A 15 inch touchscreen on an indoor robot needs something between its cover glass and what lies behind, to hold the glass and hide the display's metal edge. The glass is 352.8 x 276.8 x 2 mm and lies in a plastic housing with an opening of 355 x 279 mm; 3 mm below the rim are the display's face, 326.5 x 253.5 mm with an active area of 304 x 228, and housing ribs level with it, all on one centre. The glass's flat tail leaves at the middle of the lower edge and needs a way 32 mm wide. Fingers press with 20 N, the housing grows more than the glass as it warms, and 150 are needed a year.

The glass should end flush with the rim, which leaves 3 - 2 = 1 mm for this layer. Rigid glue would pass the housing's growth to the glass. Over 30 K, ABS outgrows glass by about 0.4 mm at each end of the long side, and 1 mm of soft foam can shear that far. So I choose black double-sided foam tape, which holds, cushions and hides in one piece.

It is a closed frame, 354.4 x 278.4 mm outside, about 0.3 mm clear of the housing all round. The window is 306 x 230 mm, 1 mm outside the active area on each side, so a small error in laying it covers no pixels. That leaves a band 24.2 mm wide, of which at least 10 mm lies on the display's edge. A notch 32 mm wide and 3 mm deep lets the tail through. A laser cuts the outline between the liners, with no die to pay for.

The part in CadQuery (millimetres):

```python
"""Screen mask."""

import cadquery as cq

SCREEN_SIZE = (360, 284)
SCREEN_RIM = 2.5
MASK_THICK = 1
MASK_SIZE = [size - 2 * (SCREEN_RIM + 0.3) for size in SCREEN_SIZE]
ACTIVE_SIZE = (304, 228)
TAIL_WIDE = 32

window = (
    cq.Workplane("XY")
    .rect(ACTIVE_SIZE[0] + 2, ACTIVE_SIZE[1] + 2)
    .extrude(MASK_THICK)
    .edges("|Z")
    .fillet(1)
)

# for the glass's tail
notch = (
    cq.Workplane("XY")
    .center(0, -MASK_SIZE[1] / 2)
    .rect(TAIL_WIDE, 6)
    .extrude(MASK_THICK)
    .edges("|Z")
    .fillet(1)
)

result = (
    cq.Workplane("XY")
    .rect(*MASK_SIZE)
    .extrude(MASK_THICK)
    .edges("|Z")
    .fillet(4)
    .cut(window)
    .cut(notch)
)
```
